Liquid leaves a submerged pump through the side of its sheet-steel housing and goes up a spout. This fitting links the pump to the spout's elbow.

Datum: outer face of the housing's side, on the outlet's axis.

- Inwards: the sheet is 1.2 mm thick with a 13.5 mm hole. The pump's port, G1/4 female and 13 mm deep, lies right behind it. The fitting should also hold pump and sheet together.
- Outwards: the elbow has a G1/4 female port, 13 mm deep, with its face 18 mm out. It must be set upright, wherever its thread would tighten, and locked there by a 6 mm thick G1/4 nut.
- Clear bore at least 6 mm.
- Users bend the spout, which puts up to 2 N m on the fitting. A bracket screwed to the housing holds the elbow against turning about the outlet's axis, so a sideways push on the spout can't unscrew the fitting; bending towards or away from the housing stays on it.
- Always under alkaline cleaner, without paint.
- 4,000 a year.

Bare metal, always wet, with two pipe threads: I turn it from free-cutting brass C360 hexagon bar, which needs no coating and keeps the spanner flats as bought.

The 19 mm hexagon is 8 mm thick and seats on the housing. Screwed home, it clamps the sheet against the pump. The inner thread end is 12 mm long, so it goes 10.8 mm into the 13 mm port and doesn't bottom.

The outer end is 20 mm long. That is enough for 10 mm in the elbow and for the 6 mm lock nut behind it, with 4 mm left between nut and hexagon. The elbow can thus stop at any angle and be locked.

Each thread ends in a relief, 2 mm wide and 11 mm in diameter. With the 7 mm bore this is the weakest section: the wall is 2 mm, and 2 N m of bending over 109 mm³ gives 18 MPa.

CAD program (build123d, mm):

```python
"""Spigot."""

from build123d import *

G14 = 13.16
G14_LENGTH = 12
HEXAGON = 19.05
SPIGOT_H = 8
BORE = 7
RELIEF_D = 11
RELIEF_W = 2
SPIGOT_THREAD = 20


def turned(*profile):
    """A profile of (radius, z) points turned about z."""
    with BuildPart() as body:
        with BuildSketch(Plane.XZ):
            Polygon(*profile, align=None)
        revolve(axis=Axis.Z)
    return body.part


def hexagon(flats, height, bore=0):
    with BuildPart() as body:
        with BuildSketch():
            RegularPolygon(flats / 2, 6, major_radius=False)
            if bore:
                Circle(bore / 2, mode=Mode.SUBTRACT)
        extrude(amount=height)
    return body.part


def pipe_end(length=G14_LENGTH):
    """A G1/4 male end with its relief, from z = 0 down."""
    r, neck = G14 / 2, RELIEF_D / 2
    return turned((0, 0), (0, -length), (r - 1, -length), (r, 1 - length), (r, -RELIEF_W), (neck, -RELIEF_W), (neck, 0))


with BuildPart() as spigot:
    add(hexagon(HEXAGON, SPIGOT_H))
    add(pipe_end())
    with Locations(Location((0, 0, SPIGOT_H), (180, 0, 0))):
        add(pipe_end(SPIGOT_THREAD))
    Hole(BORE / 2)

result = spigot.part
```
